Three phase circuits on one board discharge their surges into a single neutral lead, and this part collects them; 50,000 a year are needed. With the axis of the upright 12 AWG lead (3.3 mm² of strands) as datum, the circuits end in pairs of 2.2 mm holes through the 1.6 mm board, 5 mm apart, centred 11.5, 37.5 and 63.5 mm along the board's edge. Coated varistors stand 2.5 mm inside the line of holes, from 3 mm above the board, and the case wall is about 4.2 mm outside it. If all phases discharge together, the lead end carries 90 kA, or 101,000 A²s; sand fills the space round it.

Here the surge runs the length of the part and down through its feet, so I use copper. The bar is 7 x 0.8 mm, or 5.6 mm², and warms by about 16 K when all three phases discharge at once.

It stands on edge, because only about 2 mm is free on the varistors' side. One straight 68 mm strip joins the three circuits, with a 9 mm wide foot at each and two 1.6 mm pins a foot, which match the board's pairs of holes. All six pins stand in one line and are only 0.8 mm thick, so the bar can lean in the 2.2 mm holes; a jig holds it upright for soldering. The feet are 4 mm high.

At the datum end the strip curls outward into a barrel of 2.1 mm bore, as crimped. It reaches 3.3 mm from the bar's middle, inside the 4.2 mm to the wall, and opens upward to the lead.

The part is stamped from one strip in a progressive die, curled there and then tinned.

CAD program (build123d, mm):

```python
"""Neutral bar.

z = 0 is the board's top and y = 0 the bar's middle; the bar runs along -x from the lead's axis, which stands at x = 0, y = 1.45.
LANES and BAR_X count from the board's middle.
"""

from math import degrees
from build123d import *

LANES = (-26, 0, 26)
TAIL = 3
BLADE_T = 0.8
BLADE_H = 7
FOOT_W = 9
PIN_W = 1.6
PIN_PITCH = 5
BAR_FOOT_H = 4
BARREL_R = 1.05
BARREL_L = 7.6
BAR_X = -37.5  # the neutral's barrel stands in the free corner: room for crimper and iron, and its lead keeps 5 off the varistor
BAR_FEET = [lane - BAR_X for lane in LANES]
feet = BAR_FEET
foot_h = BAR_FOOT_H
barrel_r = BARREL_R

length, middle = feet[-1] + FOOT_W / 2, barrel_r + BLADE_T / 2
with BuildPart() as strip:
    with BuildSketch(Plane.XZ):
        with Locations((-length / 2, foot_h + BLADE_H / 2)):
            Rectangle(length, BLADE_H)
        with Locations(*[(-x, 0) for x in feet]):
            Rectangle(FOOT_W, foot_h, align=(Align.CENTER, Align.MIN))
            with GridLocations(PIN_PITCH, 0, 2, 1):
                Rectangle(PIN_W, TAIL, align=(Align.CENTER, Align.MAX))
    extrude(amount=BLADE_T / 2, both=True)
    revolve(strip.faces().sort_by(Axis.X)[-1], Axis((0, middle, 0), (0, 0, 1)), degrees(BARREL_L / middle))

result = strip.part
```
